This part joins two folding propeller blades to a drone's motor. A flat 2 mm cap closes it from above.

Datum: the motor's top face, on the rotor axis; x along the spread blades.

- Motor: an 18 mm centring boss, 3 mm high, and four M3 threads on a 23 mm circle, at 45° to x. The screws pass through cap and hub.
- Blade pivots: 6 mm shoulder screws at x = ±46, nutted below.
- Each blade root is 26 mm wide with a 13 mm round end. With bush and washers it needs 7.7 mm between hub and cap.
- The blades must fold at least 90° either way.
- At 3,500 rpm each blade pulls outward with 1.5 kN and lifts 42.5 N, about 275 mm from the axis.
- Light and well balanced; outdoors. 720 a year.

The hub needs a lower plate under the blade roots and a raised middle that carries the cap at the right height. Milled from one 7075 bar, with all holes in one set-up, the pivots stay true to the centre bore, which is what balance needs.

The plate is 4 mm thick and 29 mm wide, with round ends about the pivots. The middle block is 54 mm long and 11.7 mm high, which leaves 7.7 mm for each root.

If the plate alone carried a blade's lift, the moment at the pivot hole, its weakest section, would be 42.5 x 229 = 9.7 N·m, or 159 MPa. The 1.5 kN pull adds little, as the cap shares it.

The block's ends clear the roots by 6 mm, so the blades swing freely. At about 113° a blade's flank meets the block's rounded corner and stops. An 18.05 mm bore fits the boss closely. Two 10 mm holes lighten the block and leave 2 mm at its ends.

The part in FreeCAD (millimetres):

```python
"""Hub."""

import FreeCAD as App
import Part
from FreeCAD import Vector
from math import cos, radians, sin

SHAFT_HEAD = (18, 3)
PIVOT_R = 46
PROP_PCD = 23
HUB_W = 29
HUB_T = 4
HUB_BLOCK = 54
HUB_BLOCK_R = 4
HUB_HOLE = (20, 10)
HUB_PILOT = SHAFT_HEAD[0] + 0.05
HUB_SCREW_D = 3.2
HUB_BOLT_D = 6.05
ROOT_T = 6
WASHER_T = 0.5
SPRING_GAP = 0.7
BLADE_BUSH_L = SPRING_GAP + ROOT_T + 2 * WASHER_T
HUB_H = HUB_T + BLADE_BUSH_L


def polar(r, angle):
    return r * cos(radians(angle)), r * sin(radians(angle))


PROP_SCREWS = [polar(PROP_PCD / 2, 45 + 90 * i) for i in range(4)]


def hub_plan():
    x, r = PIVOT_R, HUB_W / 2
    edges = [
        Part.LineSegment(Vector(-x, -r, 0), Vector(x, -r, 0)).toShape(),
        Part.Arc(Vector(x, -r, 0), Vector(x + r, 0, 0), Vector(x, r, 0)).toShape(),
        Part.LineSegment(Vector(x, r, 0), Vector(-x, r, 0)).toShape(),
        Part.Arc(Vector(-x, r, 0), Vector(-x - r, 0, 0), Vector(-x, -r, 0)).toShape(),
    ]
    return Part.Face(Part.Wire(edges))


def hub_block():
    block = Part.makeBox(HUB_BLOCK, HUB_W, HUB_H, Vector(-HUB_BLOCK / 2, -HUB_W / 2, 0))
    corners = [e for e in block.Edges if e.BoundBox.ZLength > HUB_H / 2]
    return block.makeFillet(HUB_BLOCK_R, corners)


def hole(d, x=0, y=0):
    return Part.makeCylinder(d / 2, HUB_H + 2, Vector(x, y, -1))


hub = hub_plan().extrude(Vector(0, 0, HUB_T))
hub = hub.fuse(hub_block()).removeSplitter()

holes = [hole(HUB_PILOT)]
holes += [hole(HUB_SCREW_D, x, y) for x, y in PROP_SCREWS]
holes += [hole(HUB_HOLE[1], x) for x in (-HUB_HOLE[0], HUB_HOLE[0])]
holes += [hole(HUB_BOLT_D, x) for x in (-PIVOT_R, PIVOT_R)]
hub = hub.cut(holes)

result = hub
Part.show(result)
```
